A spray drone stands on four of these, one under each leg. Front and rear feet on each side are joined by a thin rod.

Datum: the ground, and the upright axis of the leg's end.
- The leg ends in a tenon with a closed end, 19 mm fore and aft by 27 mm across, whose end face must stand 10 mm above the ground. Its front and back draw in to 17 mm at the outboard side, where its corners are rounded. It is glued into the foot.
- The rod is 4 mm in diameter and lies 12 mm above the ground, in line with the tenon's axis. It comes from the other foot and stops 17 mm short of that axis. It is glued in.
- Standing load is 121 N. In a landing at 1 m/s each foot stops 12.4 kg, and the force should stay near 1.2 kN.
- Ground is soil, stubble or a truck bed, wet or dry, with fertiliser.
- 2,000 a year, one shape for all four places.

The foot has to be a spring as well as a shoe, so it is compression-moulded EPDM, which stands weather and fertiliser.

The block is 49 × 40 × 17 mm. A socket 7 mm deep takes the tenon with 0.1 mm clearance where it is widest. Toward the outboard side the gap grows to about 1 mm, and more at the rounded corners; the glue must fill it. Under it the sole has a hollow 23 × 29 mm and 6 mm deep, which leaves a 4 mm floor for the leg to sink on. I estimate 190 N/mm. The landing brings ½ × 12.4 × 1² = 6.2 J; what the foot doesn't store, the leg's own flexing must take. A drop test will settle the stiffness.

Soil packed hard into an open hollow would take this travel away. A leg that takes 2.8 J at 1.14 kN would then take all 6.2 J, at 1.14 × √(6.2 / 2.8) = 1.70 kN, which is too much. So a plug of soft closed-cell EPDM sponge, 23 × 29 × 6 mm and about 0.12 g/cm³, is glued to the hollow's roof and ends flush with the sole.

The sponge can't be squeezed flat, so it costs some travel. When the leg has sunk 4.7 mm, the rubber pushes back with 190 × 4.7 = 0.89 kN and the air in the sponge's cells with about 0.42 kN, together 1.31 kN. The rubber then holds ½ × 190 × 4.7² = 2.1 J, the sponge about 0.4 J and the leg 2.8 × (1.31 / 1.14)² = 3.7 J, which makes the 6.2 J. This is 9% over 1.2 kN. It raises the highest stress in the legs from 87 to at most 95 MPa, where their wet plastic bears 100 to 110. A plug that is torn or lost must be replaced before the next flight.

The socket sits 8 mm off the block's middle. That leaves room for a 16 mm deep rod hole with about 7 mm of rubber between it and the socket. Turned round, the same foot serves front and rear. The sole's edges are rounded 3 mm.

The part in CadQuery (millimetres):

```python
"""Foot. The origin is on the ground under the block's middle; the axis of the leg's end is at x = 8, and the rod comes in from -x."""

import cadquery as cq

LEG_TENON = (19, 27, 10)  # long, wide, height of its end over the floor
FOOT_L = 49
FOOT_W = 40
FOOT_H = 17
FOOT_OFFSET = 8
FOOT_HOLLOW = (23, 29, 6)  # in its sole, into which the leg sinks at 190 N/mm (60 Shore A); a glued-in plug of closed-cell sponge keeps soil out
TIE_D, TIE_Z, TIE_IN = 4, 12, 16
CAST_DRAFT = 2


def foot_socket():
    return (
        cq.Workplane("XY", origin=(FOOT_OFFSET, 0, LEG_TENON[2]))
        .rect(LEG_TENON[0] + 0.2, LEG_TENON[1] + 0.2)
        .extrude(FOOT_H - LEG_TENON[2])
    )


def foot_hollow():
    """A drafted block with round corners, at full size at the sole."""
    long, wide, deep = FOOT_HOLLOW
    outline = cq.Sketch().rect(long, wide).vertices().fillet(3)
    return (
        cq.Workplane("XY", origin=(FOOT_OFFSET, 0, 0))
        .placeSketch(outline)
        .extrude(deep, taper=CAST_DRAFT)
    )


def foot_tie_hole():
    return (
        cq.Workplane("YZ", origin=(-FOOT_L / 2 - 1, 0, TIE_Z))
        .circle(TIE_D / 2)
        .extrude(TIE_IN + 1)
    )


foot = (
    cq.Workplane("XY")
    .box(FOOT_L, FOOT_W, FOOT_H, centered=(True, True, False))
    .edges("|Z")
    .fillet(4)
    .faces("<Z")
    .edges()
    .fillet(3)
    .cut(foot_socket())
    .cut(foot_hollow())
    .cut(foot_tie_hole())
)

result = foot
```
